- Fixed middle of an outer-rotor motor: core outside, bearings inside. 3,000 a year.
- Datum: rear face z = 0, motor axis.
- Core: 25 mm bore, flat 12.1 mm from the axis at +Y, z = 5.5 to 20.55. Coils hang to z = 4.25; their links run below, 15 to 17.3 mm from the axis. The star point's sleeve, 15 mm from the axis, hangs to z = 3.4.
- Bearings, 21 x 4 mm: rear z = 6 to 10, sliding; front z = 15.5 to 19.5, fixed. A 20.8 mm wave washer fills z = 10 to 11.1; an 18.7 mm spacer turns between.
- Nut: 20.2 mm, z = 1.8 to 5.
- Encoder board, behind the nut: its four screws' 3 mm heads, on an 18 mm circle, reach z = 0.7.
- Rotor ring: 49 mm, above z = 4.2.
- Cover: 46 mm register to z = 1; four M2.5 screws on a 41 mm circle at 45°, reaching z = 3.1; 1.5 mm pin at (11.6, 13.6), projecting up to 1.45.
- Terminal board: 10.4 x 9 x 0.8 mm, centred at y = -17.5, within the rear face; three leads at y = -15, pitch 3.6.
- Loads: 200 N at z = 26, sideways or pushing inward 12.5 mm off the axis; 0.42 N m. -10 to 80 °C.

The bearings must share one axis, so both seats and the core's seat are turned in one chucking, from aluminium 6061-T6. Milling adds the flat, the board pocket and the lead slot.

The tube is 24.92 mm outside. Its flat clocks the core and takes the torque. At the undercut below the core, the sideways load gives 200 x 20.5 / 684 mm³ = 6 MPa.

The front seat is 21.02 mm, for bonding the outer ring; the rear seat is 21.01 mm, so that ring can slide. The shoulder between them has a 19.5 mm bore, which clears the spacer by 0.4 mm all round. It backs the front ring from 19.5 to 20.6 mm in diameter, so the inward push gives 200 N / 35 mm² = 6 MPa on average. Being off the axis, it also loads each seat sideways with 200 x 12.5 / 9.5 = 263 N, or 3 MPa over 21 x 4 mm. A 21.1 mm groove centres the wave washer.

The rear opens to 22.5 mm for the nut. The flange is 3.7 mm high and leaves 0.5 mm under the rotor ring. A channel from 27 to 36 mm in diameter, 1.4 mm deep, holds the coil links. The M2.5 threads go right through the flange, so the screws can't bottom.

CAD program (FreeCAD, mm):

```python
"""Stator base. Rear face on z = 0; the tube carries the core outside and both bearings inside."""

import FreeCAD as App
import Part
from FreeCAD import Vector
from math import cos, radians, sin

OUTER_D = 49
LENGTH = 31
BARE_LENGTH = 26
RUNNING_GAP = 0.5
EDGE = 0.1
LEAD_IN = 0.3
SLIP = 0.04  # comes off the register's diameter and the tube's radius
DIAGONAL = 45
M2_5 = 2.5
BEARING_D = 21
BEARING_W = 4
BEARING_SPAN, BEARING_INSET = 9.5, 0.5  # both seats lie inside the steel core, which holds them to size when warm
FRONT_SEAT_D = BEARING_D + 0.02  # G7: this outer ring is bonded against the shoulder and locates the rotor
REAR_SEAT_D = BEARING_D + 0.01  # H6: this outer ring slides under the wave washer
WAVE_FITTED = 1.1
STATOR_BORE = 25
KEY_FLAT = 12.1  # from the axis; takes the stator's torque
RING_H = 19
CAP_RIM = 2.8
COVER_H = 6
REGISTER_D = 46
COVER_PCD = 41
DOWEL_HOLE_D, DOWEL_HOLE_H = 1.7, 1.7  # free in the base
DOWEL_AT = (17.8, 1.4)  # along and across the 45° diagonal
BASE_Z = LENGTH - BARE_LENGTH
FLANGE_T = BARE_LENGTH - CAP_RIM - RING_H - RUNNING_GAP
REGISTER_H = COVER_H - BASE_Z + 0.02  # 0.02 more than the cover's rim reaches, so the cover seats on the rear face
TUBE_D, TUBE_H = STATOR_BORE - 2 * SLIP, 20.7
TUBE_FLAT = KEY_FLAT - SLIP
CORE_SEAT_D, CORE_SEAT_H = 27, 5.5
UNDERCUT_D, UNDERCUT_W = 24.6, 0.5  # lets the first sheet lie flat on its seat
SHOULDER_BORE = 19.5  # between the outer rings
WAVE_ROOM_D = 21.1  # centres the wave washer, and is the rear seat's relief groove
NUT_ROOM_D, NUT_ROOM_H = 22.5, 5  # clears the nut and the board screws, and lets the rear bearing reach its seat
CHANNEL_D, CHANNEL_FLOOR = 36, 2.3  # holds the coil links and the star point
LEAD_R, LEAD_PITCH, LEAD_SLOT_W = 15, 3.6, 2.5
TERMINAL_W, TERMINAL_L, TERMINAL_R, TERMINAL_Y, TERMINAL_PLAY = 10.4, 9, 2.5, -17.5, 0.1
TERMINAL_POCKET_H = 0.9
CORE_Z = BASE_Z + CORE_SEAT_H
BEARING_Z = (CORE_Z + BEARING_INSET, CORE_Z + BEARING_INSET + BEARING_SPAN)
SPACER_Z = BEARING_Z[0] + BEARING_W
SHOULDER_FROM = SPACER_Z + WAVE_FITTED - BASE_Z
SHOULDER_TO = BEARING_Z[1] - BASE_Z


def half_section(*corners):
    """The face of a turned piece from its corners: (diameter, z), or (diameter, z, chamfer)."""
    sharp = [Vector(d / 2, 0, z) for d, z, *_ in corners]
    points = []
    for i, (corner, point) in enumerate(zip(corners, sharp)):
        if len(corner) == 3:
            for neighbour in (sharp[i - 1], sharp[(i + 1) % len(sharp)]):
                points.append(point + (neighbour - point).normalize() * corner[2])
        else:
            points.append(point)
    return Part.Face(Part.makePolygon(points + points[:1]))


def turned(x, y, angle):
    a = radians(angle)
    return x * cos(a) - y * sin(a), x * sin(a) + y * cos(a)


base = half_section(
    (NUT_ROOM_D, 0, LEAD_IN), (REGISTER_D - SLIP, 0, LEAD_IN), (REGISTER_D - SLIP, REGISTER_H),
    (OUTER_D, REGISTER_H, EDGE), (OUTER_D, FLANGE_T, EDGE), (CHANNEL_D, FLANGE_T),
    (CHANNEL_D, CHANNEL_FLOOR), (CORE_SEAT_D, CHANNEL_FLOOR), (CORE_SEAT_D, CORE_SEAT_H),
    (UNDERCUT_D, CORE_SEAT_H), (UNDERCUT_D, CORE_SEAT_H + UNDERCUT_W), (TUBE_D, CORE_SEAT_H + UNDERCUT_W),
    (TUBE_D, TUBE_H, LEAD_IN), (FRONT_SEAT_D, TUBE_H, LEAD_IN),
    (FRONT_SEAT_D, SHOULDER_TO), (SHOULDER_BORE, SHOULDER_TO), (SHOULDER_BORE, SHOULDER_FROM),
    (WAVE_ROOM_D, SHOULDER_FROM), (WAVE_ROOM_D, SHOULDER_FROM - WAVE_FITTED), (REAR_SEAT_D, SHOULDER_FROM - WAVE_FITTED),
    (REAR_SEAT_D, NUT_ROOM_H, LEAD_IN), (NUT_ROOM_D, NUT_ROOM_H),
).revolve(Vector(0, 0, 0), Vector(0, 0, 1), 360)

key_flat = Part.makeBox(TUBE_D, TUBE_D, TUBE_H, Vector(-TUBE_D / 2, TUBE_FLAT, CORE_SEAT_H))
base = base.cut(key_flat)

pocket_w, pocket_l = TERMINAL_W + 2 * TERMINAL_PLAY, TERMINAL_L + 2 * TERMINAL_PLAY
pocket = Part.makeBox(pocket_w, pocket_l, TERMINAL_POCKET_H, Vector(-pocket_w / 2, TERMINAL_Y - pocket_l / 2, 0))
upright = [e for e in pocket.Edges if e.BoundBox.ZLength > TERMINAL_POCKET_H / 2]
pocket = pocket.makeFillet(TERMINAL_R + TERMINAL_PLAY, upright)
base = base.cut(pocket)

slot_r = LEAD_SLOT_W / 2
a = Vector(-LEAD_PITCH, -LEAD_R - slot_r, 0)
b = Vector(LEAD_PITCH, -LEAD_R - slot_r, 0)
c = Vector(LEAD_PITCH, -LEAD_R + slot_r, 0)
d = Vector(-LEAD_PITCH, -LEAD_R + slot_r, 0)
slot = Part.Wire([
    Part.LineSegment(a, b).toShape(),
    Part.Arc(b, Vector(LEAD_PITCH + slot_r, -LEAD_R, 0), c).toShape(),
    Part.LineSegment(c, d).toShape(),
    Part.Arc(d, Vector(-LEAD_PITCH - slot_r, -LEAD_R, 0), a).toShape(),
])
base = base.cut(Part.Face(slot).extrude(Vector(0, 0, CHANNEL_FLOOR)))

dowel = Vector(*turned(*DOWEL_AT, DIAGONAL), 0)
base = base.cut(Part.makeCylinder(DOWEL_HOLE_D / 2, DOWEL_HOLE_H, dowel))
base = base.cut(Part.makeCone(DOWEL_HOLE_D / 2 + LEAD_IN, DOWEL_HOLE_D / 2, LEAD_IN, dowel))

for i in range(4):
    screw = Vector(*turned(COVER_PCD / 2, 0, DIAGONAL + 90 * i), -1)
    base = base.cut(Part.makeCylinder(M2_5 / 2, FLANGE_T + 2, screw))

result = base.removeSplitter()
Part.show(result)
```
